Lower housing of an SFP+ cable plug, 120,000 a year. x from the middle, y from the tip, z from the underside; mm.

- Cage: body 13.55 wide to y 47.5; underside open for the first 10.4. A latch post, 2.65 wide, 2.6 long and 0.65 deep, has its flat back at y 45 and holds 90 N.
- Card: 1.0 thick, underside z 2.25, 9.2 wide from y 3.2 and 11.5 wide from y 12.8 to 33.7, side notches 1.0 deep at y 13.9–16.1. It must be shielded from the latch's openings.
- Upper housing: meets at z 3.25, hooks under as far as y 13.3; M1.6 screws from above at x ±5, y 51.5.
- Release slider: plate 6.3 wide, underside z 1.05, slotted 2.6 × 3.3 over y 52.7–56. It travels 2.5 back. Two tines at x ±(1.5–3.15) swing out below, from y 39.4 back.
- Its springs: 1.6 × 7, from y 40.5, x ±4.8, z 2.35.
- Cable anchor: flange 8 × 7.5 × 1.8, its back at y 54.8; neck 4.4, 1.2 long, to the housing's rear face at y 56; axis z 5.2.
- Thermal pad: 8 × 8 × 1.5, on the floor from y 14.75 to 22.75, pressed to 1.25 by the card.
- EMI spring collar: 0.08 sheet round the body from y 37.4 to 47.3, with a gap of 7.2 underneath. Two barbs at x ±(3.6–5.1), y 37.4–39.6, reach 0.35 into the floor.

The post, threads and spring troughs need solid metal in a thin tray, and at this volume that means zinc die casting, drilled, tapped and nickel plated. The floor is 1.0 thick, and the card, slider and spring spaces open upward.

The post is a blunt triangle whose point and 30° slope lead under the cage's tongue. The tongue is sheet, about 0.25 thick in common cages, and touches the flat back over that height only. At 90 N the back bears 90 / (2.65 × 0.25) = 136 MPa, and die-cast zinc yields at about 210 MPa.

Beside the post, two slots let the tines swing out. Behind y 47.5 they continue as grooves with a floor at z −0.3, so the nose stays closed underneath. A wall at y 33.9 to 34.9 separates the card from these openings.

A peg, 2.4 wide and 0.8 long, stands in the slider's slot. The slot is 3.3 long, so the peg stops the slider at both ends of its 2.5 travel. It also reaches up to carry the anchor's neck. Keys enter the card's notches, and ledges 0.1 below the card leave room for a thick one. The threads are 3.4 deep.

The model, in CadQuery:

```python
"""SFP bottom shell. Carries the card, the anchor, the slider with its springs, the latch post and the threads."""

import math
import cadquery as cq

CARD_Z, CARD_T = 2.25, 1.0  # card's underside and thickness, SFF-8432
SEAM = CARD_Z + CARD_T  # the shells meet at the card's top face
CARD_SEAT = CARD_Z - 0.1  # the lower ledges leave room for the thickest card, and the thermal pad takes up the rest
AXIS = 5.2  # height of cable and fibres
FLOOR = 1.0
PARTING = 0.6
EDGE, DRAFT, CORE_DRAFT = 0.4, 0.5, 2  # radius of outside edges; draft outside and in the rooms
PLAY, SNUG, LAP = 0.1, 0.05, 0.4  # running and locating clearance; how far a feature runs into or past its neighbour
ROOM_CORNER, ROOM_FILLET = 0.55, 0.3
STROKE = 2.5
RAMP = 30
KEY_Y, KEY_DEPTH, LEDGE_L, LEDGE_W = (14, 16), 0.9, 2, 1.4  # card keys and ledges
TRACK_GAP, CARD_RIM = 0.5, 0.8  # the shells touch a card only at its rims, clear of the tracks
SCREW_D = 1.6
LABEL_T = 0.1
LABEL_R = 1.5
FLANGE_W, FLANGE_H, FLANGE_L, NECK_D, NECK_L = 8, 7.5, 1.8, 4.4, 1.2  # anchor
FLANGE_LEAN, FLANGE_DRAFT = 12, 1  # the flange's back leans, so that a hooked lid swings shut over it
S_W = 13.55
S_SHOULDER = 47.5
S_L = 56
S_NOSE_W, S_NOSE_Z = 13.8, (-1.8, 10.55)
S_MOUTH = 10.4
S_MOUTH_W = 11.9
S_SKIRT = 12
S_HEEL_Y, S_HEEL_Z = 13.3, 1.2  # the skirts' heels hook under the bottom shell
S_POST_W, S_POST_Y, S_POST_H = 2.65, (42.4, 45), 0.65
S_CARD_W = 9.2
S_BOARD_W = 11.5
S_WALL_Y = (33.9, 34.9)
S_LEDGES = (23, 32)
S_SCREW_X = 5
S_SCREW_Y = 51.5
S_THREAD_L = 3.4
S_PANEL_W = 7.6
S_PANEL_Y = (17, 36.5)
BAND_Y = (37.4, 47.3)
BAND_GAP = 7.2
BARB_W, BARB_SLOT, BARB_Y, BARB_RISE = 1.5, 0.4, 39.6, 0.35  # the EMI collar's two barbs, and the recesses for them
S_PLATE_W = 6.3
S_PLATE_Y = (52, 59.3)
S_SPRING = dict(outer=1.6, wire=0.2, fitted=7, free=9, coils=14)  # the pair gives 1.5 N at rest and 3.3 N at full stroke
S_LUG_Y = 40.5
S_SPRING_X, S_BLOCK_Y = 4.8, 41.7
S_TINE_X, S_FOOT_Y, S_SKI, S_SKI_ANGLE = (1.5, S_PLATE_W / 2), 42.65, 4.4, 42
S_GROOVE_Z = -0.3  # floor of the grooves in the nose, into which the tines bend
S_PEG_W = 2.4
S_PEG_Y = (55.2, S_L)


def mid(pair):
    return (pair[0] + pair[1]) / 2


def span(pair):
    return pair[1] - pair[0]


def about(centre, size):
    return centre - size / 2, centre + size / 2


def grown(pair, gap):
    return pair[0] - gap, pair[1] + gap


def run(rise, angle=RAMP):
    return rise / math.tan(math.radians(angle))


def pad(x, y, z, draft=0, corner=0, edge=0):
    """A block from z[0] to z[1]; x is a width about the middle, or a range that stands on both sides.

    draft narrows it, corner rounds its plan, edge its far long edges."""
    way = math.copysign(1, span(z))
    if isinstance(x, tuple):
        width, places = span(x), [(mid(x), 0), (-mid(x), 0)]
    else:
        width, places = x, [(0, 0)]
    outline = cq.Sketch().rect(width, span(y))
    if corner:
        outline = outline.vertices().fillet(corner)
    block = (
        cq.Workplane(cq.Plane((0, mid(y), z[0]), (way, 0, 0), (0, 0, way)))
        .pushPoints(places)
        .placeSketch(outline)
        .extrude(abs(span(z)), taper=draft)
    )
    if edge:
        rim = block.faces(">Z" if way > 0 else "<Z")
        block = rim.edges(None if corner else "|Y").fillet(edge)
    return block


def pocket(x, y, z, draft=CORE_DRAFT, corner=0):
    return pad(x, y, z, draft, corner)


def room(width, y, floor):
    """A cored room in a shell, from the seam to its floor or roof."""
    return pad(width, y, (SEAM, floor), CORE_DRAFT, ROOM_CORNER, ROOM_FILLET)


def shell_blank(width, y, parting, face):
    """One length of a shell, widest at the die's parting."""
    return pad(width, y, (parting, SEAM), DRAFT).union(pad(width, y, (parting, face), DRAFT, edge=EDGE))


def flange_plan(rise, end=0, gap=0):
    """Width and y range of the anchor's flange, `rise` over or under its axis, for a neck that ends at y = end."""
    draft, back = run(rise, 90 - FLANGE_DRAFT) - gap, end - NECK_L
    return FLANGE_W - 2 * draft, (back - FLANGE_L + draft, back - run(rise, 90 - FLANGE_LEAN))


S_TINE_TIP = S_FOOT_Y - S_SKI * math.cos(math.radians(S_SKI_ANGLE))
S_SPRING_Z, S_LUG_X = SEAM - PLAY - S_SPRING["outer"] / 2, about(S_SPRING_X, S_SPRING["outer"])
BARB_X = (BAND_GAP / 2, BAND_GAP / 2 + BARB_W)

# Body and nose, with the card's room and, behind the wall, the slider's
shell = shell_blank(S_W, (S_SKIRT, S_SHOULDER + 1), PARTING, 0)
shell = shell.union(shell_blank(S_NOSE_W, (S_SHOULDER, S_L), PARTING, S_NOSE_Z[0]))
for y in (S_SKIRT + LAP, S_WALL_Y[0]), (S_WALL_Y[1], S_BLOCK_Y):
    shell = shell.cut(room(S_MOUTH_W - 2 * PLAY, y, FLOOR))

channel = S_PLATE_W + 2 * PLAY
shell = (
    shell.union(shell_blank(S_MOUTH_W - PLAY, (S_MOUTH, S_SKIRT + LAP), PARTING, 0))
    .cut(pocket(2 * S_W, (0, S_HEEL_Y + PLAY), (SEAM, SEAM - TRACK_GAP), 0))
    .cut(pocket(S_CARD_W + 2 * PLAY, (0, KEY_Y[0]), (SEAM, CARD_SEAT)))
    .cut(pocket(S_CARD_W - CARD_RIM, (0, KEY_Y[0]), (SEAM, CARD_Z - TRACK_GAP)))
    .cut(pocket(channel + PLAY, (S_BLOCK_Y - 1, S_L + 1), (SEAM, FLOOR), 1))
    .cut(pocket(grown(S_LUG_X, PLAY), (S_BLOCK_Y - 1, S_LUG_Y + S_SPRING["fitted"]),
                (SEAM, 2 * S_SPRING_Z - SEAM), DRAFT))
)

# Card ledges and keys
for y in (S_SKIRT, *S_LEDGES):
    shell = shell.union(pad((S_BOARD_W / 2 - LEDGE_W, S_BOARD_W / 2 + LAP), (y, y + LEDGE_L), (FLOOR, CARD_SEAT), DRAFT))
shell = shell.cut(pocket((S_MOUTH_W / 2, S_W), (S_SKIRT - 1, S_HEEL_Y + 2 * PLAY), (0, S_HEEL_Z + SNUG), 0))
shell = shell.union(pad((S_BOARD_W / 2 - KEY_DEPTH, S_BOARD_W / 2 + LAP), grown(KEY_Y, SNUG), (FLOOR, SEAM), DRAFT, EDGE))

# Anchor seat: flange pocket and neck, open to the seam
flange_low = AXIS - FLANGE_H / 2 - SNUG
low_w, low_y = flange_plan(AXIS - flange_low, S_L, SNUG)
seam_w, seam_y = flange_plan(AXIS - SEAM, S_L, SNUG)
flange = (
    cq.Workplane("XY", origin=(0, 0, flange_low))
    .moveTo(0, mid(low_y))
    .rect(low_w, span(low_y))
    .workplane(offset=SEAM - flange_low, origin=(0, 0, 0))
    .moveTo(0, mid(seam_y))
    .rect(seam_w, span(seam_y))
    .loft(ruled=True)
)
neck = (
    cq.Workplane("XZ", origin=(0, S_L + 1, AXIS))
    .circle(NECK_D / 2 + SNUG)
    .extrude(1 + FLANGE_L + 2 * NECK_L)
)
shell = shell.cut(flange).cut(neck)

# Slots through which the tines swing out, and the peg that stops the slider and carries the anchor
tines = grown(S_TINE_X, PLAY)
shell = (
    shell.cut(pocket(tines, (S_TINE_TIP - 2 * PLAY, S_SHOULDER), (FLOOR, -1), 0))
    .cut(pocket(tines, (S_SHOULDER, S_PLATE_Y[0] + STROKE), (FLOOR, S_GROOVE_Z), 0))
    .cut(pocket((S_TINE_X[0], BARB_X[1] + BARB_SLOT / 2), (BAND_Y[0] - SNUG, BARB_Y), (0, BARB_RISE), 0))
    .union(pad(S_PEG_W, S_PEG_Y, (FLOOR, AXIS - NECK_D / 2 - SNUG), FLANGE_DRAFT))
)

# Latch post: its point leads in under the cage's tongue
post = (
    cq.Workplane("XY", origin=(0, 0, -S_POST_H))
    .polyline([(-LAP, S_POST_Y[0]), (LAP, S_POST_Y[0]), (S_POST_W / 2, S_POST_Y[1]), (-S_POST_W / 2, S_POST_Y[1])])
    .close()
    .extrude(S_POST_H)
)
lead_in = (
    cq.Workplane("YZ")
    .polyline([(S_POST_Y[0], 0), (S_POST_Y[0], -S_POST_H), (S_POST_Y[0] + run(S_POST_H), -S_POST_H)])
    .close()
    .extrude(S_POST_W / 2, both=True)
)
shell = shell.union(post.cut(lead_in))

# Tapped holes, and a shallow sunk panel underneath
threads = (
    cq.Workplane("XY", origin=(0, 0, SEAM))
    .pushPoints([(S_SCREW_X, S_SCREW_Y), (-S_SCREW_X, S_SCREW_Y)])
    .circle(SCREW_D / 2)
    .extrude(-S_THREAD_L)
)
shell = shell.cut(threads)
shell = shell.cut(pocket(S_PANEL_W + 4 * PLAY, grown(S_PANEL_Y, 2 * PLAY), (0, LABEL_T), 0, LABEL_R))

result = shell
```
